The robot's 5.8 kg battery leans back in its bay, and your part holds its left side. One is needed.

Take x from the battery's middle, y forward from the robot's middle and z from the floor. The battery is 181 wide, 76 thick and 167 long. Its lowest edge lies at y −205, z 24, in a slot of the floor pan. From there its underside rises rearward at 27.5°. A strap 1.5 thick and 38 wide goes round it, starting 122 from the lower end.

The pan's top is at z 31.75, with clearance holes for 4.8 mm screws at x −88.5, y −305 and −272. The rear rail's inner face is at y −323.9.

In a full-speed crash the battery pushes forward with about 850 N on this side. It must draw out rearward and upward without tools at this part. Another piece holds it down.

Three faces have to be held: the underside, the side and the lower end. One print does all three, and for a single piece nothing needs tooling. PETG is tough enough if it is printed solid.

The cheek is 8 mm thick and stands 2 mm off the battery, so the strap passes with 0.5 mm to spare. A ledge 22 mm wide reaches under the battery. It is a solid wedge down to the pan, so the weight goes straight through in compression. It stops 120 mm up the slope, just short of the strap.

At the front a second wedge meets the battery's end over 20 × 29 mm. The 850 N gives 1.5 MPa there, which is little for PETG. The weak place is the cheek between the two wedges, 8 × 39 mm, which alone ties the front one to the screws. The push acts 16 mm inward of its middle and bends it: 850 × 16 / (39 × 8² / 6) = 33 MPa, and 3 MPa of pull comes on top. Printed PETG bears about 45 MPa along its layers. Solid, the cheek holds; at 30 % infill with 1.2 mm walls it would see about 48 MPa and could break.

The sole is flat and is also the printing face. Two tapping screws come up through the pan into 16 mm deep holes under the ledge. The rear edge keeps 2 mm from the rail.

CAD program (FreeCAD, mm):

```python
"""Left battery cradle."""

import math
import FreeCAD as App
import Part
from FreeCAD import Vector


def polar(r, angle, centre=(0, 0)):
    return centre[0] + r * math.cos(math.radians(angle)), centre[1] + r * math.sin(math.radians(angle))


TUBE = 25.4
RAIL_H = 50.8
HALF = 349.25  # half the frame, 27.5 inch square
RAIL_Z = 31.75  # underside of the rails
RAIL_TOP = RAIL_Z + RAIL_H
BATTERY, BATTERY_FOOT, BATTERY_TILT = (181, 76, 167), (-205, 24), 27.5  # (y, z) of its lowest edge
STRAP_AT = 122
STRAP_T = 1.5
CRADLE_IN, CRADLE_T, CRADLE_LEDGE = BATTERY[0] / 2 + STRAP_T + 0.5, 8, 22  # from its middle
CRADLE_SCREWS = [(-(CRADLE_IN - 4), y) for y in (-305, -272)]


def on_battery(up, along):
    """(y, z) of a point that far above the battery's underside and that far from its base."""
    return polar(along, 180 - BATTERY_TILT, polar(up, 90 - BATTERY_TILT, BATTERY_FOOT))


def prism(points, x, length):
    """A polygon of (y, z) points at x, extruded by length along x."""
    corners = [Vector(x, y, z) for y, z in points]
    return Part.Face(Part.makePolygon(corners + corners[:1])).extrude(Vector(length, 0, 0))


def make_left_battery_cradle():
    """A cheek, with a ledge under the battery and a stop at its base; x = 0 at the battery's middle."""
    ledge_end, rear, front = on_battery(0, STRAP_AT - 2), TUBE + 2 - HALF, BATTERY_FOOT[0] + 30
    rise = RAIL_Z + 2 - BATTERY_FOOT[1]
    ledge_start = on_battery(0, rise / math.sin(math.radians(BATTERY_TILT)))
    stop = [on_battery(rise / math.cos(math.radians(BATTERY_TILT)), 0), on_battery(40, 0)]

    cheek = prism([(front, RAIL_Z), (rear, RAIL_Z), (rear, RAIL_TOP - 4), on_battery(40, STRAP_AT - 20),
                   (front, stop[1][1])], -CRADLE_IN, -CRADLE_T)
    ledge = prism([(ledge_end[0], RAIL_Z), (ledge_start[0], RAIL_Z), ledge_start, ledge_end],
                  -CRADLE_IN, CRADLE_LEDGE)
    base_stop = prism([(stop[0][0], RAIL_Z), (front, RAIL_Z), (front, stop[1][1]), stop[1], stop[0]],
                      -CRADLE_IN, CRADLE_LEDGE)
    half = cheek.multiFuse([ledge, base_stop]).removeSplitter()

    for x, y in CRADLE_SCREWS:
        half = half.cut(Part.makeCylinder(2, 16, Vector(x, y, RAIL_Z)))
    return half


result = make_left_battery_cradle()
Part.show(result)
```
